- Joins a gripper finger's knuckle pin to its tip joint, 30 mm further up, and bears on thick objects with its inner face.
- All widths are from the finger's middle plane; the datum along the part is the knuckle pin.
- Knuckle: the lower half's ears leave 12.6 mm free each side. The 4 mm pin turns here in dry bushes, 6 mm outside, 5 mm sleeve, 0.5 mm outer flange.
- Two noses on those ears, 12.6 to 17.6 mm out, must meet a stop 5.5 mm beyond the pin.
- Tip joint: a carrier with flanges to 7.5 mm. The 4 mm pin turns with this part; its head (7 mm, flats 6 mm, 1 mm thick) has its underside at 11 mm. On the other side the head of its end screw, 6 mm across and 1 mm thick, lies at the same height.
- Guide bars pass outside, from 18.2 mm.
- A coil spring 8.7 mm long and 7 mm across sits on the knuckle pin. Its leg presses 3.5 mm behind the pin line, 4.5 to 6.5 mm up.
- Folds 57.5°; pull up to 900 N. Two per gripper, 800 a year.

Three widths follow from the neighbours. The body is 24 mm wide, which leaves room for a bush flange and 0.1 mm of play inside the ears. A contact plate, from 5.5 to 19 mm up, widens to 35.2 mm to meet thick objects and still passes the guide bars by 0.6 mm. Its lower edges are the shoulders that the noses stop on.

At the tip a fork 15.2 mm wide takes the carrier. Its ears are 4.4 mm thick and key the pin's head flush. Beside the pin hole and the recess each keeps about 19.6 mm², so 450 N gives 23 MPa.

At the knuckle a notch 10 mm wide houses the spring and leaves two 7 mm ears for the bushes. Behind it an open ledge carries the spring's leg, so nothing has to be threaded into a hole.

The part is milled from 7075, with the outline and both bores in one holding, which keeps the pins parallel.

The part in CadQuery (millimetres):

```python
"""Upper phalanx. Origin on the knuckle pin, in the middle plane: up is +X, widths lie along Z, and the inner face looks toward +Y."""

import math
import cadquery as cq


def polar(start, length, angle):
    return start[0] + length * math.cos(math.radians(angle)), start[1] + length * math.sin(math.radians(angle))


ROOT = (15, 162)
LEAN = 39.5  # of phalanx and guide bars from upright, with the pads 117 mm apart
LOWER_L, GUIDE_L = 50, 80
PAST_CENTRE = 1  # degrees: the knuckle stops 0.9 past dead centre, so that a push on the fingertip locks it
LOWER_ANGLE = 90 - LEAN + PAST_CENTRE
KNUCKLE = polar(ROOT, LOWER_L, LOWER_ANGLE)
TIP_JOINT = polar(ROOT, GUIDE_L, 90 - LEAN)
UPPER_L = math.dist(KNUCKLE, TIP_JOINT)
LEAD_IN = 0.3
LOOSE = 0.1
PIN_D, CRANK_PIN_D = 4, 5
PIN_FLOAT = 0.1
PIN_HEAD_D, PIN_HEAD_T = {PIN_D: 7, CRANK_PIN_D: 8}, 1
PIN_FLATS = {PIN_D: 6, CRANK_PIN_D: 7}  # they key the head in its link; the end screw's head is as wide
HEAD_SINK = PIN_HEAD_T + PIN_FLOAT
BUSH_OD = 6
BUSH_FLANGE_T = 0.5
SIDE_PLAY = 0.1
LAYER_GAP = BUSH_FLANGE_T + SIDE_PLAY
LINK_W = 9
OUTER_T = 3.5
LEG_T = 3
CORE_Y, TONGUE_Y, HEAD_Y = 7, 12, 14  # carrier and push link; both ends of the upper phalanx; the body's head


def layer(inside, thickness):
    return inside + LAYER_GAP, inside + LAYER_GAP + thickness


OUTER_Y = layer(CORE_Y, OUTER_T)
LEG_Y = layer(HEAD_Y, LEG_T)
LEDGE_U, SHOULDER_U, NOTCH_U, NECK_U, FORK_U = 4.5, 5.5, 7, 19, 20  # from the knuckle
NOTCH_Y = 5
FORK_R, FORK_FLARE = 1.7, 0.8
SPRING_WIRE = 1
SPRING_R = 3
LEDGE_V = -SPRING_R - SPRING_WIRE / 2  # each leg of the spring lies on an open ledge


def turned(*profile):
    """A solid of revolution about Z from (radius, z) corners."""
    return cq.Workplane("XZ").polyline(profile).close().revolve(360, (0, 0), (0, 1))


def reamed(d, low, high):
    """A through hole along Z with a lead-in at both mouths."""
    r = d / 2
    return turned((0, low), (r + LEAD_IN, low), (r, low + LEAD_IN), (r, high - LEAD_IN), (r + LEAD_IN, high), (0, high))


def head_seat(d, high):
    """The recess that keys a pin's head, with its flats along X."""
    plane = cq.Workplane("XY", origin=(0, 0, high))
    flats = plane.rect(2 * PIN_HEAD_D[d], PIN_FLATS[d] + 2 * LOOSE).extrude(-HEAD_SINK)
    return (
        plane.circle(PIN_HEAD_D[d] / 2 + LOOSE)
        .extrude(-HEAD_SINK)
        .intersect(flats)
        .edges("|Z")
        .filter(lambda e: abs(e.Center().y) > 1)
        .fillet(FORK_R)
    )


def pin_seat(d, low, high):
    """A reamed hole along Z, under a recess in which the pin's head or its end screw lies flush."""
    return head_seat(d, high).union(reamed(d, low, high - HEAD_SINK))


def fork(root, tip, half, r=FORK_R):
    """The gap between two ears along X: round at its root, and flared where the ears end."""
    flare = math.copysign(FORK_FLARE, tip - root)
    side = [(root, half), (tip - flare, half), (tip + 2 * flare, half + 2 * FORK_FLARE)]
    points = [(x, -y) for x, y in side] + side[::-1]
    return cq.Sketch().polygon(points + points[:1]).vertices("<X" if tip > root else ">X").fillet(r)


r = LINK_W / 2
link = (
    cq.Workplane("XY")
    .center(UPPER_L / 2, 0)
    .slot2D(UPPER_L + LINK_W, LINK_W)
    .extrude(TONGUE_Y, both=True)
)

# contact plate
plate = cq.Workplane("XY", origin=((SHOULDER_U + NECK_U) / 2, 0, 0)).box(NECK_U - SHOULDER_U, LINK_W, 2 * LEG_Y[1])
link = link.union(plate)

# the spring's notch, and the fork for the carrier
for gap in (fork(LEDGE_U, -r, NOTCH_Y), fork(FORK_U, UPPER_L + r, OUTER_Y[0])):
    link = link.cut(cq.Workplane("XZ").placeSketch(gap).extrude(LINK_W, both=True))

# the spring's ledge
ledge = cq.Workplane("XZ", origin=(0, LEDGE_V, 0)).placeSketch(fork(NOTCH_U, -r, NOTCH_Y)).extrude(-LINK_W)
link = link.cut(ledge)

link = link.cut(reamed(BUSH_OD, -TONGUE_Y, TONGUE_Y))
seat = pin_seat(PIN_D, 0, TONGUE_Y).translate((UPPER_L, 0, 0))
link = link.cut(seat).cut(seat.mirror("XY"))

result = link
```
